A 15.7 kg drone lands on two of these runners. Measured from the runner's middle, joints made for a 19.05 mm tube grip it at 49 mm to either side, 42 mm wide each, with an M3 bolt through the runner at each centre, 20° from level. Foam sleeves 170 mm long are pushed on from both ends and start 88 mm from the middle; only they touch the ground. In a hard level landing each joint presses down with 790 N. It has to fit, with end plugs, in a van bay 650 mm deep. It sees wet grass and stones, and is replaced when bent. 300 are needed a year.

The sleeves end at 88 + 170 = 258 mm, so a 518 mm length carries them fully with 1 mm to spare at each end, well inside the bay.

The outside diameter is set by the joints; alloy and wall are mine. The ground pushes at the middle of a sleeve, 173 mm out, while the joint presses at 49 mm. That bends the tube with 790 × 0.124 = 98 N m. With a 1.2 mm wall the stress is 98,000 / 283 = 347 MPa: too much for 6061 (276 MPa), and safe in 7075 (503 MPa).

The two 3.2 mm bolt holes are 20° from level, near the neutral axis, so they cost little strength. A landing on the very toe has a lever of 209 mm and bends the tube at about 680 N. I accept that, because a sawn and drilled tube is cheap to replace.

CAD program (FreeCAD, mm):

```python
"""Skid, the runner. z runs along it from one end, so its middle is at z = 259; the bolt holes run along y, which lies 20° from level on the drone."""

import FreeCAD as App
import Part
from FreeCAD import Vector

LEG_D, LEG_WALL = 19.05, 1.2
STRUT_X = 49
SKID_L = 518


def tube(d, wall, length):
    outer = Part.makeCylinder(d / 2, length)
    inner = Part.makeCylinder(d / 2 - wall, length)
    return outer.cut(inner)


part = tube(LEG_D, LEG_WALL, SKID_L)
for j in (1, -1):
    base = Vector(0, -LEG_D, SKID_L / 2 + j * STRUT_X)
    part = part.cut(Part.makeCylinder(3.2 / 2, 2 * LEG_D, base, Vector(0, 1, 0)))

result = part
Part.show(result)
```
